Design the main spar of a drone's removable rear wing. Stations are measured along its axis from the aircraft's centre line.

- Inboard it slides into a 15.1 mm socket that ends at station 42; the spar may start at station 12. An M4 lock screw enters it from below at station 21.
- A 12.9 mm reinforcing plug is bonded inside from station 12 to 122.
- Six ribs with 15.3 mm bores sit between stations 56 and 716. They carry bonded aluminium skins.
- At station 716 a 12.9 mm axle spigot enters by 35 mm. A 2 mm key pin from the aft side, 18 mm from the end, stops it turning.
- Three 2.2 mm wires, side by side, enter from the forward side 50 mm from the outer end, through a silicone edge grommet made for a 7.6 mm hole in a 1 mm wall.
- Load: 50 N upward at station 751, from the rotors.
- Two per aircraft, 240 a year; outdoors, −10 to 45 °C.

Socket and plug leave room for a 15 × 13 mm tube, so the question is whether a 1 mm wall is enough. The worst section lies just past the plug, at station 122: 50 N × 629 mm = 31.5 N m, which gives 218 MPa in the tube alone. 7075-T6 yields near 480 MPa. Being aluminium, it also expands with the skins.

Stock tube is sawn to 704 mm, drilled in a jig and anodised for the glue. There is no step at the root, so nothing needs turning.

The holes sit where they cost least. The 4.5 mm lock hole passes through both walls inside the socket, over the plug. The 7.6 mm wire window is in the forward side, close to the neutral axis for upward thrust, and the moment there is only 4.3 N m. The 2 mm key hole goes through the aft wall alone.

The model, in CadQuery:

```python
"""Rear spar: z runs outboard from its inner end, which lies at station 12; x points aft."""

import math
import cadquery as cq

REAR = 1
NACELLE_AT = (615, 751)
SPAR_D, SPAR_BORE, SPAR_START = 15, 13, 12  # aluminium, which grows with the skins
LOCK_AT = 21
LOCK_HOLE = 4.5
WIRE_WAY, SPAR_WINDOW, KEY_PIN, KEY_AT = ((22, -0.5), (-20, -0.5)), 50, (2, 4), 18  # y and z in the ribs; from the spar's end
COVER_END = 34
SPLIT_GAP = 1
AXLE_WINDOW = (7.6, -7.5)


def wing_end(wing):
    return NACELLE_AT[wing] - COVER_END - SPLIT_GAP


def tube(d, inside, long):
    return cq.Workplane("XY").circle(d / 2).circle(inside / 2).extrude(long)


wing = REAR
end, outside = wing_end(wing) - SPAR_START, SPAR_D / 2 + 0.1

# the holes for the lock screw, the wires and the key pin
lock_hole = (
    cq.Workplane("XZ", origin=(0, 0, LOCK_AT - SPAR_START))
    .circle(LOCK_HOLE / 2)
    .extrude(outside, both=True)
)
wire_window = (
    cq.Workplane("YZ", origin=(0, 0, end - SPAR_WINDOW))
    .circle(AXLE_WINDOW[0] / 2)
    .extrude(math.copysign(outside, WIRE_WAY[wing][0]))
)
key_hole = (
    cq.Workplane("YZ", origin=(0, 0, end - KEY_AT))
    .circle(KEY_PIN[0] / 2)
    .extrude(outside)
)

result = tube(SPAR_D, SPAR_BORE, end).cut(lock_hole).cut(wire_window).cut(key_hole)
```
